Each flood lamp on our underwater vehicle shines out through a rectangular metal frame, 291.5 mm wide and 345 high. The frame's upper and lower bars are 44.45 mm high and need a rubbing strip each, as they brush the launch cage. There are two frames on a vehicle, so we need 80 strips a year.

Each bar has two M8 threads on its centre line, 105 mm either side of the middle. The strip must not reach into the lamp's opening or past the ends of the frame, and no screw may stand out. It may be up to 20 mm thick. Seawater, and sunlight on deck.

This is a wearing piece with a straight outline, so it should need a saw and a drill and nothing else. Black HDPE strip does that: it slides well, ignores seawater, and its carbon black resists sunlight.

The strip is 44.45 mm wide, like the bar, so it protects the full height and stays out of the light. It is cut to 291.5 mm, the width of the frame. At 12.7 mm thick it takes a countersunk M8 head 4.5 mm deep and keeps 8 mm beneath it. Both holes lie on the centre line, equally far from the ends, so the same strip fits above, below, and on either lamp.

CAD program (build123d, mm):

```python
"""Lamp bay fender."""

from math import hypot
from build123d import *

SLAB = 25.4
CLEAR = {3: 3.2, 4: 4.5, 6: 6.6, 8: 9, 10: 11, 12: 13.5, 16: 18, 20: 22}
HALF_W = 780
BAFFLE_T = 12.7
BAR_END_Y = -120
BAR_FRONT = -230
BAR_KNEE_X = 510
WING_L = hypot(HALF_W - BAR_KNEE_X, BAR_END_Y - BAR_FRONT)
STRIP_H, STRIP_SCREW = 44.45, 105
BLACK = "black plastic"
UP = (0, 0, 1)
DOWN = (0, 0, -1)
CUT, BASE = Mode.SUBTRACT, (Align.CENTER, Align.CENTER, Align.MIN)
PIECES = {}


def listed(name, entry):
    PIECES[name] = entry
    return lambda function: function


def made(name, material, finish, **more):
    return listed(name, {"folder": name.lower().replace(" ", "_").replace("-", "_"), "material": material, "finish": finish, **more})


def block(x0, x1, y0, y1, z0, z1, mode=Mode.ADD):
    with Locations(((x0 + x1) / 2, (y0 + y1) / 2, (z0 + z1) / 2)):
        Box(abs(x1 - x0), abs(y1 - y0), abs(z1 - z0), mode=mode)


def bosses(d, length, points, way=UP, mode=Mode.ADD):
    with Locations(*[Plane(origin=p, z_dir=way).location for p in points]):
        Cylinder(d / 2, length, align=BASE, mode=mode)


def holes(d, depth, points, way=DOWN):
    bosses(d, depth, points, way, CUT)


def sunk_holes(depth, points, way=DOWN):
    """Clearance holes for ISO 10642 M8."""
    holes(CLEAR[8], depth, points, way)
    with Locations(*[Plane(origin=p, z_dir=way).location for p in points]):
        Cone(9, CLEAR[8] / 2, 9 - CLEAR[8] / 2, align=BASE, mode=CUT)


def fender(x0, x1, width, screws, thick=SLAB):
    """A strip along x that lies on z = 0."""
    with BuildPart() as part:
        block(x0, x1, -width / 2, width / 2, 0, thick)
        sunk_holes(thick, [(x, 0, thick) for x in screws])
    return part.part


@made("Lamp bay fender", "HDPE", BLACK)
def make_lamp_bay_fender():
    return fender(-WING_L / 2, WING_L / 2, STRIP_H, (-STRIP_SCREW, STRIP_SCREW), BAFFLE_T)


result = make_lamp_bay_fender()
```
